To measure the voltage at the tips, a 3 mm lead has to be joined to the moving electrode of a spot welding gun. The place for it is a flat on a copper hexagon, 16.5 mm wide and 30 mm long, with an M4 thread 2 mm to one side of its middle line. The lead comes in across the flat from that same side, over the screw's head, which is 7 mm in diameter and 4 mm high. The connection rides along on every stroke and sees spatter and dripping water, but carries almost no current. 200 of these lugs are wanted a year.

An angle does the job: a foot under the screw, and an upright that the lead meets squarely. Brass sheet 2 mm thick bends without cracking, makes good contact with copper and is nickel-plated against the damp. Laser cutting and one bend need no tool of their own.

The foot is 17 mm long, measured to the upright's back, and 12 mm wide. The bend lifts the last 4 mm off the copper, so the 13 mm that bear stay on the 16.5 mm flat, and only the upright's back stands 0.75 mm past its edge. The foot's 4.5 mm hole sits over the thread. The upright stands at the edge away from the lead, and its inner bend radius of 2 mm ends 3.5 mm before the screw's head.

The 4.3 mm eye for the lead is 8.5 mm above the flat. The lead's underside is then at 7 mm and the screw's top, on the 2 mm foot, at 6 mm, so the lead passes over it with 1 mm to spare. Above the eye 3.3 mm of brass remains.

The model, in build123d:

```python
"""Sense lug, drawn where it sits on the gun.

X runs rearward along the hexagon, and the lug's middle is at X = 169. Y = 0 is the flat's middle line, and the lead comes from +Y.
Z is up from the hexagon's axis, so the flat lies at Z = 16.
"""

import math
from dataclasses import dataclass
from build123d import *

FAR = (0, 1, 0)
DOWN = (0, 0, -1)
THREADS = {  # major diameter, pitch, tap drill
    "M3": (3, 0.5, 2.5), "M4": (4, 0.7, 3.3), "M5": (5, 0.8, 4.2), "M6": (6, 1, 5), "M8": (8, 1.25, 6.8), "M10": (10, 1.5, 8.5), "M12": (12, 1.75, 10.2),
    "M8x1": (8, 1, 7), "M12x1": (12, 1, 11), "M12x1.5": (12, 1.5, 10.5), "M16x1.5": (16, 1.5, 14.5), "M20x1.5": (20, 1.5, 18.5), "M22x1.5": (22, 1.5, 20.5),
    "G1/8": (9.728, 0.907, 8.8), "G1/4": (13.157, 1.337, 11.8)}  # ISO 228 pipe threads
SCREWS = {  # ISO 4762 head, key, clearance hole, counterbore
    3: (5.5, 2.5, 3.4, 6.5), 4: (7, 3, 4.5, 8), 5: (8.5, 4, 5.5, 9.5), 6: (10, 5, 6.6, 11), 8: (13, 6, 9, 14.5), 10: (16, 8, 11, 17.5), 12: (18, 10, 13.5, 20), 16: (24, 14, 17, 26)}
SUNK_HEAD = 2.24  # ISO 10642 head, in diameters
DRILL_POINT = 140


@dataclass(frozen=True)
class Holes:
    """Like holes: their mouths, the way into the piece, and their steps."""
    name: str
    at: tuple
    way: tuple
    d: float
    depth: float
    through: bool = False
    thread: str = ""
    tapped: float = 0
    counterbore: tuple = ()
    countersink: float = 0
    fit: bool = False
    flat: bool = False
    point: float = DRILL_POINT


def drilled(name, at, way, d, depth, **more):
    return Holes(name, tuple(at), tuple(way), d, depth, **more)


def clearance(name, at, way, size, depth, sunk=0, countersunk=False):
    _, _, hole, counterbore = SCREWS[size]
    return drilled(name, at, way, hole, depth, through=True, counterbore=(counterbore, sunk) if sunk else (), countersink=SUNK_HEAD * size + 0.2 if countersunk else 0)


def outline(corners):
    """A face from corners (u, v), (u, v, radius) or (u, v, -chamfer)."""
    spots, runs = [Vector(c[0], c[1]) for c in corners], []
    for k, (corner, spot) in enumerate(zip(corners, spots)):
        size = corner[2] if len(corner) > 2 else 0
        back, on = (spots[k - 1] - spot).normalized(), (spots[(k + 1) % len(spots)] - spot).normalized()
        half = math.radians(back.get_angle(on)) / 2
        leg = size / math.tan(half) if size > 0 else -size
        crown = spot + (back + on).normalized() * (size / math.sin(half) - size) if size > 0 else None
        runs.append((spot + back * leg, crown, spot + on * leg))
    edges = []
    for (start, crown, end), (following, _, _) in zip(runs, runs[1:] + runs[:1]):
        if crown is not None:
            edges.append(Edge.make_three_point_arc(start, crown, end))
        elif (end - start).length > 1e-6:
            edges.append(Edge.make_line(start, end))
        if (following - end).length > 1e-6:
            edges.append(Edge.make_line(end, following))
    face = Face(Wire(edges))
    return face if face.normal_at().Z > 0 else -face


def end(x):
    """Sketch plane (Y, Z); extrusions run rearward."""
    return Plane.YZ.offset(x)


def half_section(outside, inside=()):
    """The face that a turned piece is revolved from. Both lists are (diameter, z) or (diameter, z, -chamfer), front to rear."""
    inside = list(inside) or [(0, outside[0][1]), (0, outside[-1][1])]
    return outline([(p[0] / 2, *p[1:]) for p in [*outside, *inside[::-1]]])


def bore_holes(*sets):
    """Cuts holes into the piece that is being built."""
    for holes in sets:
        mouth = THREADS[holes.thread][0] if holes.thread else holes.d
        if holes.counterbore:
            wall = [(holes.counterbore[0], 0), holes.counterbore, (mouth, holes.counterbore[1])]
        elif holes.countersink:
            wall = [(holes.countersink, 0), (mouth, (holes.countersink - mouth) / 2)]
        else:
            wall = [(mouth, 0)]
        if holes.thread and holes.tapped < holes.depth:
            wall += [(mouth, holes.tapped), (holes.d, holes.tapped)]
        wall.append((wall[-1][0], holes.depth))
        point = 0 if holes.through or holes.flat else holes.d / 2 / math.tan(math.radians(holes.point / 2))
        tool = Solid.revolve(Plane.XZ * half_section(wall, [(0, 0), (0, holes.depth + point)]), 360, Axis.Z)
        add([Plane(at, z_dir=holes.way).location * tool for at in holes.at], mode=Mode.SUBTRACT)


def plate(plane, corners, thickness, *holes):
    with BuildPart() as piece:
        with BuildSketch(plane):
            add(outline(corners))
        extrude(amount=thickness)
        bore_holes(*holes)
    return piece.part


HEX_AF = 32
SENSE_LUG_X, SENSE_LUG_W, SENSE_LUG_T, SENSE_LUG_Y, SENSE_LUG_TOP, SENSE_LUG_EYE, SENSE_SCREW_Y = 169, 12, 2, (-9, 8), 30, (4.3, 24.5), 2
SENSE_EYE_HOLES = drilled("eye", [(SENSE_LUG_X, SENSE_LUG_Y[0], SENSE_LUG_EYE[1])], FAR, SENSE_LUG_EYE[0], SENSE_LUG_T, through=True)

(near, far), base, t = SENSE_LUG_Y, HEX_AF / 2, SENSE_LUG_T

result = plate(end(SENSE_LUG_X - SENSE_LUG_W / 2), [(far, base), (far, base + t), (near + t, base + t, t), (near + t, SENSE_LUG_TOP), (near, SENSE_LUG_TOP), (near, base, 2 * t)], SENSE_LUG_W,
             clearance("screw", [(SENSE_LUG_X, SENSE_SCREW_Y, base + t)], DOWN, 4, t), SENSE_EYE_HOLES)
```
